Each rear wheel of this toy rover sits on a bought servo, which needs a housing that stands it off the leg. Datum: the wheel axis, where it meets the flat outer face of the leg's sheet flange; x runs toward the ankle.

The flange offers M2 threads at x -4.5, y ±4.4; 3.1 mm holes at x 8, y ±4.4; and an 8 mm hole for the servo's lead and plug at x 2. At x -16 a knee screw's head stands 1.6 mm out of it.

The servo's ears must rest 27.7 mm out. Their screw holes are at x -19.2 and 8.6. Below the ears the case spans x -16.7 to 6.1 and y ±6.1, and is 15.9 mm deep. The wheel's middle is 43.5 mm out and carries about 3.6 N; the servo stalls at 0.15 N m. 40,000 a year, indoors.

The housing is a cup, open to the wheel, into which the servo drops from outside. Moulded ABS with 1.6 mm walls is stiff enough: the wheel's moment at the flange is only 3.6 N x 43.5 mm = 157 N mm, and tilting over the foot's long side, 11.6 mm from the far screw, that is at most 14 N on it.

The cup stands on a foot that begins at x -11.5, while its own floor stays 2 mm off the flange. It therefore passes over the knee screw's head with 0.4 mm to spare. Two 3 mm pegs fit the flange's holes and locate the housing. Two M2 screws in sunk pockets hold it, with 2 mm of plastic under their heads.

Two posts rise to 27.7 mm under the servo's ears and take thread-forming screws. Under the case 9.8 mm remain free above the hollow foot, where the lead turns and leaves through an 8 mm hole in the floor.

Left solid, foot and floor together would be 3.6 mm thick, over twice the walls, and would sink and cool slowly in the mould. The foot is therefore hollowed from inside the cup down to 2 mm, level with the screws' seats, leaving a rim 1.6 mm wide along its edge, which the screws' pockets notch; the post at x 8.6 reaches down to that level. Solid posts would be thicker still: below their 7 mm deep screw holes, together with the cup's end walls, 5.4 mm. Each is cored from beneath, by a hole 2.4 mm wide at its mouth that ends 2 mm under the screw hole; this leaves the posts walls of 1.1 to 2.3 mm, and in the 2 mm of the foot 0.8 mm between the hole at x 8.6 and the foot's end. The mould's pins for these holes are slender, up to 18.7 mm long. If the plastic bends one a little as it flows in, only the post's wall varies, and the screw hole keeps its place.

CAD program (build123d, mm):

```python
"""Wheel housing. Stands on the shin's outer flange, about the wheel's axis, with x toward the ankle."""

from math import radians, tan
from build123d import *

Z = Vector(0, 0, 1)
WALL = 1.6  # shells
SHEET = 1.5  # aluminium brackets
SEAT = 2  # plastic under the head of a screw that goes into them
M2_CLEAR = 2.3
PILOT = 1.6
TRACK = 180
HIP_X = 28
WHEEL_ON_SHIN = 16
HORN_FACE = 17  # from the leg's middle to the inner face of its flange
LEAD_IN = 0.3
WHEEL_SERVO_EARS = (-19.2, 8.6)
WHEEL_SERVO_TOP = 13.8
WHEEL_LEAD, WHEEL_LEAD_D, HOUSING_PEG, HOUSING_PEG_D = 18, 8, (24, 4.4), 3  # the hole lets the wheel servo's plug through
HOUSING_SCREW = (11.5, 4.4)
SHELL_DRAFT = 0.6


def both(half):
    """The whole of an outline that is symmetric about its first axis."""
    return [*half, *((u, -v, *radius) for u, v, *radius in reversed(half) if v)]


def outline(points, radius=0, inset=0):
    """A polygon as a sketch, drawn in by inset and with rounded corners; a point's third value is its own radius."""
    area = sum(a[0] * b[1] - a[1] * b[0] for a, b in zip(points, [*points[1:], points[0]]))
    with BuildSketch() as sketch:
        Polygon(*[point[:2] for point in (points if area > 0 else points[::-1])], align=None)
        for u, v, own in (point for point in points if len(point) == 3):
            fillet(sketch.vertices().sort_by_distance((u, v, 0))[0], own)
        if inset:
            offset(amount=-inset, kind=Kind.INTERSECTION)
        if radius:
            fillet(sketch.vertices(), radius)
    return sketch.sketch


def rectangle(u0, u1, v0, v1):
    return [(u0, v0), (u1, v0), (u1, v1), (u0, v1)]


def prism(sketch, start, end, plane=Plane.XY, draft=0):
    """A sketch or outline extruded between two heights over a plane; with draft it narrows toward the end."""
    face = (plane.offset(start) * (outline(sketch) if isinstance(sketch, list) else sketch)).face()
    way = plane.z_dir * (end - start)
    if not draft:
        return Solid.extrude(face, way)
    solid = Solid.extrude(face, way)
    sides = [side for side in solid.faces() if abs(side.normal_at().dot(plane.z_dir)) < 0.5]
    return solid.draft(sides, Plane(plane.offset(start).origin, z_dir=way), draft)


def post(at, way, d, length, draft=0):
    """A round boss, pin or hole of diameter d at its root; with draft it narrows along its way."""
    root = Plane(at, z_dir=way)
    if draft:
        return Solid.make_cone(d / 2, d / 2 - length * tan(radians(draft)), length, root)
    return Solid.make_cylinder(d / 2, length, root)


def turned(profile):
    """A solid of revolution about z from its (radius, z) profile."""
    with BuildPart() as part:
        revolve(Plane.XZ * outline(profile), Axis.Z)
    return part.part


def pin_end(at, way, d, length):
    """A short locating peg with a chamfered tip."""
    return seat(at, way) * turned([(0, 0), (d / 2, 0), (d / 2, length - LEAD_IN), (d / 2 - LEAD_IN, length), (0, length)])


def cut(*tools):
    add(list(tools), mode=Mode.SUBTRACT)


def seat(at, way, x=None):
    """The place of a piece whose z points along way."""
    return Plane(at, x_dir=x, z_dir=way).location


def bore(at, way, length, diameter=M2_CLEAR):
    """A long cored hole, tapered for its pin; diameter is its narrow end."""
    return post(at, way, diameter + 2 * length * tan(radians(SHELL_DRAFT)), length, SHELL_DRAFT)


def pilot(at, way, depth):
    """A cored hole for a thread-forming screw."""
    return post(at, way, PILOT + 0.05, depth, SHELL_DRAFT)


def head_pocket(seat_at, way, length):
    """The room for a screw's head and driver, from its seat outward along way, with the clearance hole under it."""
    return bore(Vector(seat_at) + way * length, -way, length, 4.4) + post(seat_at, -way, M2_CLEAR, 3)


def pillar(tip, way, length, diameter=4.4):
    """A screw boss with the given diameter at its tip, which grows from there along way to the wall."""
    return bore(Vector(tip) + way * length, -way, length, diameter)


SPLINE_END = -2  # of the wheel servo, from the wheel's middle
HOUSING_H = TRACK / 2 + SPLINE_END - WHEEL_SERVO_TOP - HIP_X - HORN_FACE - SHEET


def housing_body(wall):
    return prism(outline(rectangle(-22.6 + wall, 12 - wall, wall - 8.6, 8.6 - wall), 5 - wall), HOUSING_H + 0.1 * bool(wall), 2 + wall, draft=SHELL_DRAFT)


def foot_plan(wall):
    """The outline of the housing's foot, drawn in by wall."""
    return outline(rectangle(wall - 11.5, 10.6 - wall, wall - 7.2, 7.2 - wall), 3 - wall)


def on_housing(*spots):
    return [(s - WHEEL_ON_SHIN, h) for s, h in both(spots)]


with BuildPart() as housing:
    add([housing_body(0), prism(foot_plan(0), 2.1, 0)])
    add([pin_end((*at, 0), -Z, HOUSING_PEG_D, SHEET - 0.1) for at in on_housing(HOUSING_PEG)])
    cut(housing_body(WALL), post((WHEEL_LEAD - WHEEL_ON_SHIN, 0, 0), Z, WHEEL_LEAD_D, 4))
    cut(prism(foot_plan(WALL), 2.1 + WALL, SEAT, draft=SHELL_DRAFT))  # hollows the foot, down to the screws' seats
    add([pillar((x, 0, HOUSING_H), -Z, HOUSING_H - SEAT, 4) for x in WHEEL_SERVO_EARS])
    cut(*[pilot((x, 0, HOUSING_H), -Z, 7) for x in WHEEL_SERVO_EARS], *[head_pocket((*at, SEAT), Z, 1.7) for at in on_housing(HOUSING_SCREW)])
    cut(*[post((x, 0, 0), Z, 2.4, HOUSING_H - 9, SHELL_DRAFT) for x in WHEEL_SERVO_EARS])  # core the posts, up to 2 under their screw holes

result = housing.part
```
